A wafer arm's shoulder housing is open at its upper end and needs a closure, 200 a year, that keeps fingers and dust out and comes off for service; it carries no load. Measured from the shoulder axis, it lies inside a U-shaped sheet cover of 49.6 mm inner radius that rises 1.5 mm above the supports, and ends flush with a back plate whose outer face is 50.8 mm away. The supports are two 10 mm posts on an inner bracket, with M4 threads at x ±18.5, y −3.5, and the back plate's edge with M2.5 threads at x ±37.5, y −47.4.

With no load to carry, a flat sheet is enough. I take 5052-H32, 1.5 mm thick, so that it ends level with the cover's rim. Laser cutting gives outline and holes in one pass and needs no tool.

The outline is a D: an arc of 49.3 mm radius, which leaves a 0.3 mm seam to the cover, and a straight edge 50.8 mm from the axis, flush with the back plate. Its two corners are rounded to 1 mm.

The posts stand on a bracket and the other threads are in the back plate, so their positions add up several tolerances. The holes are therefore generous: 4.8 mm for M4 and 3.1 mm for M2.5.

The part in CadQuery (millimetres):

```python
"""End plate."""

import cadquery as cq

COARSE = {2.5: 3.1, 3: 3.6, 4: 4.8}  # clearance holes in the laser-cut covers


def both_sides(x, *others):
    return [(side * x, other) for other in others for side in (-1, 1)]


HOUSING_R = 49.6
FLAT = 50.8
END_T = 1.5
END_SEAM = 0.3
END_CORNER = 1
POSTS = both_sides(18.5, -3.5)
END_SCREWS = both_sides(37.5, -47.4)


def d_plate(radius, corner, thickness):
    return (
        cq.Workplane("XY")
        .moveTo(radius, 0)
        .threePointArc((0, radius), (-radius, 0))
        .lineTo(-radius, -FLAT)
        .lineTo(radius, -FLAT)
        .close()
        .extrude(thickness)
        .edges("|Z and <Y")
        .fillet(corner)
    )


plate = (
    d_plate(HOUSING_R - END_SEAM, END_CORNER, END_T)
    .faces(">Z")
    .workplane(origin=(0, 0, END_T))
    .pushPoints(POSTS)
    .hole(COARSE[4])
    .faces(">Z")
    .workplane(origin=(0, 0, END_T))
    .pushPoints(END_SCREWS)
    .hole(COARSE[2.5])
)

result = plate
```
